This gear speeds up the movement of a dial indicator. Its arbor turns once for 9.425 mm of spindle travel; the small pinion that it drives must turn once per millimetre, as nearly as whole teeth allow.

Datum: the arbor's flange, front positive. The flange is 3.72 mm across. In front of it the arbor's seat is 1.83 mm in diameter and 1.6 mm long, hardened and ground. The pinion has 7 teeth, module 0.3, 25°, shifted +0.4, at 10.95 mm centre distance; its teeth run from −1.0 to +1.3 mm. A plate lies at +1.7 mm. Another wheel's teeth come to within 10.4 mm of this arbor's axis.

Normal torque is below 1 N mm. When the spindle is slammed into its stop at 0.3 m/s, inertia puts up to 200 N mm on the wheel's seat. Interior, clean. 20,000 a year.

Sixty-six teeth on seven give 9.429, against 9.425 wanted, an error of 0.04 %. They also suit the centre distance: 0.3 × 73 / 2 = 10.95 mm. A shift of −0.4 matches the pinion's and brings the tip diameter to 20.16 mm, so the other wheel clears by 0.3 mm.

The wheel is blanked from 1 mm C260 brass, its bore reamed, and the teeth hobbed on that bore so they run true. Brass runs well against a hardened pinion.

The 1.8 mm bore is pressed 0.03 mm tight, home against the flange, whose 0.95 mm ledge keeps the thin wheel square. I estimate at least 285 N mm of grip against the 200 N mm blow. Harder slams may turn it.

Five 4.2 mm windows remove nearly a quarter of the mass, which eases that blow. The webs between them and the rim outside are both wider than the sheet is thick, so the blank pierces cleanly.

CAD program (FreeCAD, mm):

```python
"""Drive wheel."""

import FreeCAD as App
import Part
from FreeCAD import Vector
from math import acos, cos, degrees, pi, radians, sin, tan

MODULE, PRESSURE, BACKLASH = 0.3, 25, 0.03
DRIVE_TEETH = 66
SHIFT, ADDENDUM = 0.4, 0.8                                # pinions are shifted out and topped, wheels shifted in
WHEEL_T = 1
WHEEL_BORE = 1.8
WINDOW_D = 4.2
WINDOW_R = 5.4
WINDOWS = 5


def polar(r, angle):
    return Vector(r * cos(radians(angle)), r * sin(radians(angle)), 0)


def tip_diameter(teeth, shift):
    return MODULE * (teeth + 2 * shift + 2 * (ADDENDUM if shift > 0 else 1))


def gear(teeth, shift):
    """The outline of an involute gear, with a tooth on +x."""
    pressure = radians(PRESSURE)
    base, tip = MODULE * teeth / 2 * cos(pressure), tip_diameter(teeth, shift) / 2
    root = MODULE * (teeth / 2 + shift - 1.25)
    middle = (root + tip) / 2
    pitch = 360 / teeth

    def flank(r):
        """Half the angle that a tooth spans at radius r."""
        roll = acos(base / r)
        half = (pi / 2 + 2 * shift * tan(pressure) - BACKLASH / MODULE) / teeth
        return degrees(half + tan(pressure) - pressure - tan(roll) + roll)

    outline = []
    start = polar(root, -flank(root))
    for i in range(teeth):
        a = i * pitch
        for through, end in (
            (polar(middle, a - flank(middle)), polar(tip, a - flank(tip))),
            (polar(tip, a), polar(tip, a + flank(tip))),
            (polar(middle, a + flank(middle)), polar(root, a + flank(root))),
            (polar(root, a + pitch / 2), polar(root, a + pitch - flank(root))),
        ):
            outline.append(Part.Arc(start, through, end).toShape())
            start = end
    return Part.Wire(outline)


teeth = DRIVE_TEETH

wheel = Part.Face(gear(teeth, -SHIFT)).extrude(Vector(0, 0, WHEEL_T))
holes = [Part.makeCylinder(WHEEL_BORE / 2, WHEEL_T + 2, Vector(0, 0, -1))]
for i in range(WINDOWS):
    centre = polar(WINDOW_R, i * 360 / WINDOWS)
    holes.append(Part.makeCylinder(WINDOW_D / 2, WHEEL_T + 2, centre - Vector(0, 0, 1)))

result = wheel.cut(holes)
Part.show(result)
```
